Needed: 8,000 a year of the bearing supports for the fixed front ends of a lift table's lower arms, four to a table, two to each arm. Each stands on an 80 mm wide cross beam with 12 mm corner radii and holds a 20 mm pin 26 mm above it, midway along the beam's width, with an upright end bar 40 mm ahead of the pin; the supports are centred 76 and 119 mm from the table's middle plane, with a 30 mm wide arm end turning between them. When the table lifts 350 kg from its lowest position the ram drives the arms forward with 44 kN, 11 kN on each support, and in that position an arm passes over them, 34 mm above the pin's axis at 27 mm behind it and higher further forward.

The ram's load is almost level and always points forward, towards the end bar. The lug therefore has a 20 mm high toe that runs 40 mm ahead of the pin and butts on that bar. Part of the push goes straight into the bar, and the rest into the beam through the 51 mm of sole that lies on the beam's flat top.

It is cut by laser from 10 mm S355. The pin bears with 11,000 / (20 x 10) = 55 MPa. Even without help from the end bar, bending at the sole is 11,000 x 26 / (10 x 51² / 6) = 66 MPa. Ahead of the bore there are 20 mm of metal in the direction of the push.

The top is 26 mm above the pin's axis and the rear edge 27 mm behind it, which keeps 8 mm below the folded arm. The two lugs of a pair leave 33 mm between them, so the 30 mm arm end has 1.5 mm on each side for weld errors.

The pin passes through both lugs of a pair, so the bores are cut undersize and reamed in line once the base is welded.

The model, in build123d:

```python
"""Pivot lug."""

from build123d import *

PLATE = 5
BAR = 10
PIN = 20
BASE_L = 895
BASE_Z = 170
RAIL_H = 50
ROLLER_D = 38
PIVOT_X, PIVOT_Z = 855, BASE_Z + RAIL_H - PLATE - ROLLER_D / 2
LUG_REAR = 27
LUG_FRONT = 30
LUG_TOP = 26
LUG_FOOT = 20


def outline(*points, radius=0):
    with BuildSketch() as sketch:
        Polygon(*points, align=None)
        if radius:
            fillet(sketch.vertices(), radius)
    return sketch.sketch


def plate(shape, thickness, holes=()):
    """A flat piece about its middle plane; holes are (x, y, diameter)."""
    with BuildPart() as piece:
        with BuildSketch():
            add(shape)
            for x, y, d in holes:
                with Locations((x, y)):
                    Circle(d / 2, mode=Mode.SUBTRACT)
        extrude(amount=thickness / 2, both=True)
    return piece.part


sole, toe = BASE_Z - PIVOT_Z, BASE_L - PIVOT_X  # the toe butts on the front bar

result = plate(outline((-LUG_REAR, LUG_TOP), (-LUG_REAR, sole), (toe, sole), (toe, sole + LUG_FOOT),
                     (LUG_FRONT, sole + LUG_FOOT), (LUG_FRONT, LUG_TOP), radius=4), BAR, [(0, 0, PIN)])
```
